Ten times a year a spraying robot needs the lower half of its 300 L tank, which holds crop chemicals at 0 to 50 °C and must drain through a G1 outlet. It hangs in a steel ring of 30 mm tube, 940 x 630 mm inside with 75 mm corners; measured from the ring's centre with x rearward and y to the right, M8 bolts in fixed 12 mm spacers rise through its rim at (0, ±330), (485, 120) and (-485, -120), and the upper half is joined to that rim for good. A pump lies beneath from x = -451 to -125, 212 mm wide, its top 137 mm below the ring's upper face. The left wall takes a G1/2 stirring jet and, at x = -322, a translucent level pane 50 mm wide that covers the wall from 26 to 174 mm below the joint.

HDPE stands up to the chemicals and can be welded to the upper half. For ten a year I form 15 mm sheet over a plug, which costs far less than a closed mould. The formed part has about 1.8 times the area of its flat sheet, so the wall thins to about 15 / 1.8 = 8 mm on average, with more on the floor and less on the sides. The flange is then milled to the 8 mm that the spacers stand above the ring. Walls drawn in by 6 degrees let the part come off.

The body is 920 x 610 mm, 10 mm clear of the ring on the straight sides, and hangs by a flange of 996 x 686 mm. HDPE grows more than steel. Over the 970 mm between the end bolts, 30 K makes about 970 x 0.00014 x 30 = 4 mm. The holes are therefore 16 mm for the 12 mm spacers, which gives 2 mm at each end.

A recess 97 mm deep at the front clears the pump's top by 25 mm. Behind it the floor is dished 32 mm to the outlet, at a slope of about 10 degrees, so nearly everything drains, and it carries the liquid as a shell. Four 30 mm sight holes lie behind the level pane, with 5 mm webs that keep the wall whole.

CAD program (CadQuery, mm):

```python
"""Spray tank bottom, drawn bottom up: x runs rearward from the ring's centre, y to the left, and z down from the joint, which lies 8 mm above the ring's upper face."""

import math
import cadquery as cq

TUBE = 30
TUBE_R = 90
TANK_L = 920
TANK_W = 610
TANK_CORNER = 100
LOWER_WALL = 8
LOWER_H, LOWER_DRAFT, LOWER_EDGE, LOWER_ROOT = 217, 6, 45, 2
RECESS_W, RECESS_H, RECESS_END, RECESS_DRAFT = 200, 97, -125, 15  # the spray pump stands in it
SUMP_X, SUMP_D, SUMP_FLAT_D, SUMP_DEPTH = 160, 460, 90, 32  # the floor is dished: it carries the liquid as a shell, and drains to the outlet
RING_L = 1000
RING_W = 690
FLANGE_INSET = 2
FLANGE_L, FLANGE_W, FLANGE_R = RING_L - 2 * FLANGE_INSET, RING_W - 2 * FLANGE_INSET, TUBE_R + TUBE / 2 - FLANGE_INSET
FLANGE_BOLTS = [(0, RING_W / 2 - TUBE / 2), (RING_L / 2 - TUBE / 2, 120)]
FLANGE_HOLE = 16
AGITATOR_AT = (25, 80)
SCALE_X = -322
LOWER_SIGHT_D = 30
SIGHT_WEB = 5
LOWER_TICKS = (45, 150)


def oblong(length, width, r):
    """A centred rectangle with corners of radius r."""
    return cq.Sketch().rect(length, width).vertices().fillet(r)


def tub(height, draft, edge, inset):
    return (
        cq.Workplane("XY")
        .placeSketch(oblong(TANK_L - 2 * inset, TANK_W - 2 * inset, TANK_CORNER - inset))
        .extrude(height - inset, taper=draft)
        .faces(">Z")
        .edges()
        .fillet(edge - inset)
    )


def lower_body(inset):
    """The lower half, solid and bottom up, with the recess for the pump at the front and the sump behind it."""
    grow, floor = inset * math.tan(math.radians(45 - RECESS_DRAFT / 2)), LOWER_H - RECESS_H - inset
    half, ease = RECESS_W / 2 + grow, inset * math.tan(math.atan2(2 * SUMP_DEPTH, SUMP_D - SUMP_FLAT_D) / 2)
    end, top = RECESS_END + grow, LOWER_H - inset
    recess = (
        cq.Workplane("XY", origin=((end - TANK_L) / 2, 0, floor))
        .placeSketch(oblong(end + TANK_L, 2 * half, 50 + grow))
        .extrude(2 * RECESS_H, taper=-RECESS_DRAFT)
        .faces("<Z")
        .edges()
        .fillet(25 + inset)
    )
    # the recess's rim, up the front wall and round the floor of the tank
    front_rim = cq.selectors.BoxSelector((-500, -140, 100), (-390, 140, 250))
    floor_rim = cq.selectors.BoxSelector((-390, -140, top - 1), (0, 140, top + 1))
    sump = cq.Solid.makeCone(SUMP_D / 2 - ease, SUMP_FLAT_D / 2 - ease, SUMP_DEPTH, cq.Vector(SUMP_X, 0, top))
    return (
        tub(LOWER_H, LOWER_DRAFT, LOWER_EDGE, inset)
        .cut(recess)
        .edges(front_rim + floor_rim)
        .fillet(18 - inset)
        .union(cq.Workplane(obj=sump))
    )


def on_wall(draft, along, height):
    """The place of a fitting on the outside of the left wall."""
    tilt = math.radians(draft)
    return cq.Plane(
        origin=(along, TANK_W / 2 - height * math.tan(tilt), height),
        xDir=(1, 0, 0),
        normal=(0, math.cos(tilt), math.sin(tilt)),
    )


def port(place, d, depth):
    """The tool for a hole square to the place, starting 2 mm outside it."""
    return cq.Workplane(place).workplane(offset=2).circle(d / 2).extrude(-depth)


AGITATOR_PLACE = on_wall(LOWER_DRAFT, *AGITATOR_AT)
OUTLET_PLACE = cq.Plane(origin=(SUMP_X, 0, LOWER_H + SUMP_DEPTH), xDir=(1, 0, 0), normal=(0, 0, 1))
FLANGE_HOLES = FLANGE_BOLTS + [(-x, -y) for x, y in FLANGE_BOLTS]
LOWER_SIGHTS = [on_wall(LOWER_DRAFT, SCALE_X, LOWER_TICKS[0] + k * (LOWER_SIGHT_D + SIGHT_WEB)) for k in range(4)]
SIGHT_DEPTH = 28
SMALL_PORT, LARGE_PORT = 21.5, 34

flange = cq.Workplane("XY").placeSketch(oblong(FLANGE_L, FLANGE_W, FLANGE_R)).extrude(LOWER_WALL)
flange_holes = (
    cq.Workplane("XY", origin=(0, 0, -1))
    .pushPoints([(x, -y) for x, y in FLANGE_HOLES])
    .circle(FLANGE_HOLE / 2)
    .extrude(LOWER_WALL + 2)
)
root = cq.selectors.BoxSelector(
    (-TANK_L / 2, -TANK_W / 2, LOWER_WALL - 1),
    (TANK_L / 2, TANK_W / 2, LOWER_WALL + 1),
    boundingbox=True,
)

half = (
    lower_body(0)
    .union(flange)
    .edges(root)
    .fillet(LOWER_ROOT)
    .cut(lower_body(LOWER_WALL))
    .cut(flange_holes)
)
for place in LOWER_SIGHTS:
    half = half.cut(port(place, LOWER_SIGHT_D, SIGHT_DEPTH))
half = half.cut(port(AGITATOR_PLACE, SMALL_PORT, 15))
half = half.cut(port(OUTLET_PLACE, LARGE_PORT, 15))

result = half
```
